Body of a strap buckle, measured from spindle axis and mid-plane.
- Spindle: 24 mm. Strap: 50 mm wide, wound to 27 mm radius.
- Wheels: from 28.8 mm off mid-plane, tips at 23.5 mm radius.
- Anchor bolt: 12 mm, 82 mm behind, 13 mm below; shank 57 mm.
- Holding pawl: 4 mm plate, top face on a line falling 15° rearward from the axis. Wings 21 mm deep travel between 19.8 and 48.8 mm. It enters from the right, with 5 mm bumps, 1 mm high, 15.5 mm behind its tip.
- Its 11 mm coil spring ends at 58 mm, centred 2 mm under that line.
- Handle latch: 3 mm plate, face 1.6 mm behind a line 15° ahead of the handle, tips at 19.8 mm, pulled 27.5 mm. Lock it at 3°, free it from 36° to 141°, then carry it clear of the wheels to a stop at 176°.
- Pull: 16.3 kN. Outdoors. 200,000 yearly.

One piece has to join spindle, bolt and spring seat, so I fold a channel from 2.5 mm C45 in a progressive die, then harden and zinc it. Each wall takes 8.15 kN; beside the bolt hole, 13.5 × 2.5 mm of steel sees 241 MPa.

The walls stand 52 mm apart and 57 mm over all, matching the bolt's shank. The floor begins 27 mm behind the axis, and its bends run forward at a slant, tying the walls under the pawl slots while missing the roll. A tab bent up from the floor stands square to the pawl's line, with a half-sheared boss to locate the spring.

The nose edge steers the latch: a horn of 24 mm radius locks it, an 18.5 mm arc leaves it free, and a shoulder leads up to a track from 24.5 mm, a notch and a stop. The right slot has an extra cut-out that lets the pawl's bumps through. The slot ends are the highly stressed places.

CAD program (FreeCAD, mm):

```python
"""Frame. z = 0 is its underside, 27 mm below the spindle's axis; y runs rearward from that axis, x to the right from the mid-plane."""

import FreeCAD as App
import Part
from FreeCAD import Vector
from math import cos, radians, sin, sqrt

T, BEND_R, K = 2.5, 4, 0.43
PAWL_T = 3
HOLD_T = 4
CORNER, NICK = T / 2, 0.6  # corner radii: usual, and at working edges
WALL_X = 26
SLOT_PLAY = 0.5
SLOT_END_R = 1.7
BUMP_H = 1
AXIS_Z = 27
SPINDLE_D = 24
BORE_D = SPINDLE_D + 0.4
STROKE_END = 141
OPEN = 176
DRIVE_TILT, DRIVE_FACE = 15, -1.6
HOLD_TILT = -15
HOLD_SEAT = 19.8
HOLD_TRAVEL = 8
HOLD_WING = 21
DIMPLE_AT, DIMPLE_D = 15.5, 5  # half sheared, with square sides
HOLD_ENTRY = 1.3  # without the wheels it slides this much further, and there passes straight through the right wall
LOW_R, HORN_R, HORN_FROM, HORN_TO = 18.5, 24, 14.5, 37
NECK_Z, NECK_R, NECK_TO = 0.8, 3, 45
TRACK_FROM, TRACK_TO, TRACK_R, NOTCH_R, NOTCH_W, STOP_R = 24.5, 26.3, 22, 24, PAWL_T + 0.8, 29.5
NOSE_Y, NOSE_R, CHIN_R, CHIN_Y, CHIN_Z = -4.5, 25, 30, 7, -24.2
RELIEF_AT, RELIEF_R = (10, -19), 3.5
BEND_FROM, FLOOR_FROM = 13, 27  # the bends run out aslant: they tie the walls under the slots, and clear three turns of webbing
FLOOR_TO, RELIEF_W = 62, 5
BOLT_Y, END_R, BOLT_HOLE = 82, 13, 12.5
TAB_AT, TAB_W, TAB_L, TAB_RELIEF = 58, 18, 14, 3.5  # square to the pawl's slot; its top and reliefs
BOSS_D, BOSS_H, BOSS_UP = 6.5, 1.5, 1.1  # the spring's last coil hangs on it
WALL_BEND_X, WALL_FOOT, TAB_BEND = WALL_X - BEND_R, T + BEND_R - AXIS_Z, 90 + HOLD_TILT
TAB_ROOT = (TAB_AT - BEND_R - WALL_FOOT * sin(radians(HOLD_TILT))) / cos(radians(HOLD_TILT))
BOSS_AT = BOSS_UP - HOLD_T / 2 + TAB_ROOT * sin(radians(HOLD_TILT)) - WALL_FOOT * cos(radians(HOLD_TILT))


def at(angle, along, across=0):
    """A point along a ray from the origin, and to the left of it."""
    c, s = cos(radians(angle)), sin(radians(angle))
    return along * c - across * s, along * s + across * c


def side(x):
    """A plane square to the spindle: its x to the rear, its z to the right."""
    return App.Placement(Vector(x, 0, AXIS_Z), App.Rotation(Vector(1, 1, 1), 120))


def profile(corners):
    """A flat sheet from its corners, anticlockwise: (x, y, corner radius), and the radius of the side that follows if this is an arc."""
    outline = []
    for corner, following in zip(corners, corners[1:] + corners[:1]):
        start, end = Vector(corner[0], corner[1], 0), Vector(following[0], following[1], 0)
        if corner[3:]:
            chord = end - start
            sag = corner[3] - sqrt(corner[3]**2 - (chord.Length / 2) ** 2)
            outward = Vector(chord.y, -chord.x, 0).normalize()
            outline.append(Part.Arc(start, (start + end) * 0.5 + outward * sag, end).toShape())
        else:
            outline.append(Part.LineSegment(start, end).toShape())
    plate = Part.Face(Part.Wire(outline)).extrude(Vector(0, 0, T))
    for corner in corners:
        if corner[2]:
            point = Vector(corner[0], corner[1], T / 2)
            edge = min(plate.Edges, key=lambda e: (e.CenterOfMass - point).Length)
            plate = plate.makeFillet(corner[2], [edge])
    return plate


def both_sides(half):
    """The corners of a right half, and their mirror image."""
    return half + [(-x, y, r) for x, y, r in half[::-1]]


def rounded_slot(tilt, along, across, length, width, radius):
    """The cutter for a rounded rectangle, centred along a tilted ray and turned with it."""
    block = Part.makeBox(length, width, T, Vector(along - length / 2, across - width / 2, 0))
    upright = [e for e in block.Edges if abs(e.Vertexes[0].Z - e.Vertexes[1].Z) > T / 2]
    return block.makeFillet(radius, upright).rotated(Vector(0, 0, 0), Vector(0, 0, 1), tilt)


def pawl_slot(tilt, face, sheet, start, end):
    """A slot whose rounded ends stop a square wing at start and at end."""
    beyond = SLOT_END_R - sqrt(SLOT_END_R**2 - (SLOT_END_R - SLOT_PLAY / 2) ** 2)
    return rounded_slot(tilt, (start + end) / 2, face - sheet / 2, end - start + 2 * beyond, sheet + SLOT_PLAY, SLOT_END_R)


def allowance(angle, radius=BEND_R):
    """The length of flat sheet in a bend."""
    return radians(angle) * (radius + K * T)


def fold(sheet, start, angle, width):
    """Bends up the flange that leaves the flat sheet at y = start toward the rear."""
    hinge = Vector(0, start, T + BEND_R), Vector(1, 0, 0)
    beyond = Part.makeBox(width, 100, 100, Vector(-width / 2, start, -50))
    root = min(sheet.common(beyond).Faces, key=lambda f: f.CenterOfMass.y)
    bend = root.revolve(hinge[0], hinge[1], angle)
    flange = sheet.translated(Vector(0, -allowance(angle), 0)).common(beyond).rotated(hinge[0], hinge[1], angle)
    return sheet.cut(beyond).fuse(bend).fuse(flange)


def frame_wall(entry=False):
    shoulder, stop, relief = STROKE_END + DRIVE_TILT, OPEN + DRIVE_TILT, WALL_FOOT + CORNER
    wall = profile([
        (sqrt(LOW_R**2 - NECK_Z**2), NECK_Z, NECK_R, LOW_R),
        (*at(HORN_FROM, LOW_R), NICK), (*at(HORN_FROM, HORN_R), 2, HORN_R),  # horn: locks the handle shut
        (*at(HORN_TO, HORN_R), CORNER), (*at(HORN_TO, LOW_R), CORNER, LOW_R),  # low arc: the working stroke
        (*at(shoulder, LOW_R, DRIVE_FACE), CORNER), (*at(shoulder, TRACK_FROM, DRIVE_FACE), CORNER, TRACK_R),  # release track
        (*at(stop, TRACK_TO, DRIVE_FACE - NOTCH_W), NICK), (*at(stop, NOTCH_R, DRIVE_FACE - NOTCH_W), NICK),  # notch: holds it open
        (*at(stop, NOTCH_R, DRIVE_FACE), NICK), (*at(stop, STOP_R, DRIVE_FACE), NICK, NOSE_R), (NOSE_Y, -AXIS_Z, 0, CHIN_R),
        (CHIN_Y, CHIN_Z, 3), (*RELIEF_AT, RELIEF_R), (BEND_FROM, WALL_FOOT, 0),
        (FLOOR_TO, WALL_FOOT, 0), (FLOOR_TO, relief, 1.2), (FLOOR_TO + RELIEF_W, relief, RELIEF_R), (FLOOR_TO + 2 * RELIEF_W, -2 * END_R, 3),
        (BOLT_Y, -2 * END_R, 0, END_R), (BOLT_Y + END_R, -END_R, 0, END_R), (BOLT_Y, 0, 0), (NECK_TO, 0, 0)])
    wall = wall.cut(Part.makeCylinder(BORE_D / 2, T))
    wall = wall.cut(Part.makeCylinder(BOLT_HOLE / 2, T, Vector(BOLT_Y, -END_R, 0)))
    wall = wall.cut(pawl_slot(HOLD_TILT, 0, HOLD_T, HOLD_SEAT - HOLD_ENTRY, HOLD_SEAT + HOLD_WING + HOLD_TRAVEL))
    if entry:  # lets the dimples in, ahead of where they work
        wall = wall.cut(rounded_slot(
            HOLD_TILT, HOLD_SEAT - HOLD_ENTRY + DIMPLE_AT, 0, DIMPLE_D + SLOT_PLAY, 2 * BUMP_H + SLOT_PLAY, NICK))
    return wall


def floor_flat():
    """The floor between the bends of the walls, with its tab unfolded."""
    tab, notch = TAB_ROOT + allowance(TAB_BEND), TAB_ROOT - CORNER
    return profile(both_sides([
        (WALL_BEND_X, FLOOR_FROM, 0), (WALL_BEND_X, FLOOR_TO, 0), (TAB_W / 2 + TAB_RELIEF, FLOOR_TO - RELIEF_W, 2),
        (TAB_W / 2 + TAB_RELIEF, notch, 1.5), (TAB_W / 2, notch, 1.5), (TAB_W / 2, tab + TAB_L, 4)]))


def wall_bend():
    """The bend between the floor and the right wall. Its front edge is a straight slant in the flat."""
    hinge = Vector(WALL_BEND_X, BEND_FROM, T + BEND_R)
    root = Part.Face(Part.makePolygon([
        Vector(WALL_BEND_X, BEND_FROM, 0), Vector(WALL_BEND_X, FLOOR_TO, 0),
        Vector(WALL_BEND_X, FLOOR_TO, T), Vector(WALL_BEND_X, BEND_FROM, T),
        Vector(WALL_BEND_X, BEND_FROM, 0)]))
    bend = root.revolve(hinge, Vector(0, -1, 0), 90)

    # a quarter turn of a helicoid, from the wall's foot to the floor; all in front of it is scrap
    rise = FLOOR_FROM - BEND_FROM
    inner = Part.makeHelix(4 * rise, rise, BEND_R - 1)
    outer = Part.makeHelix(4 * rise, rise, BEND_R + T + 1)
    slant = Part.makeRuledSurface(inner.Edges[0], outer.Edges[0])
    slant = slant.rotated(Vector(0, 0, 0), Vector(1, 0, 0), -90).translated(hinge)
    scrap = slant.extrude(Vector(0, -2 * rise, 0))
    return bend.cut(scrap)


boss_y = TAB_ROOT + allowance(TAB_BEND) + BOSS_AT
boss = Part.makeCylinder(BOSS_D / 2, BOSS_H, Vector(0, boss_y, T))
sheet = floor_flat().cut(Part.makeCylinder(BOSS_D / 2, BOSS_H, Vector(0, boss_y, 0))).fuse(boss)
floor, bend = fold(sheet, TAB_ROOT, TAB_BEND, TAB_W + TAB_RELIEF), wall_bend()

right_wall = frame_wall(entry=True)
right_wall.Placement = side(WALL_X)
left_wall = frame_wall()
left_wall.Placement = side(-WALL_X - T)

result = (
    floor
    .fuse(bend)
    .fuse(bend.mirror(Vector(0, 0, 0), Vector(1, 0, 0)))
    .fuse(right_wall)
    .fuse(left_wall)
    .removeSplitter()
)
Part.show(result)
```
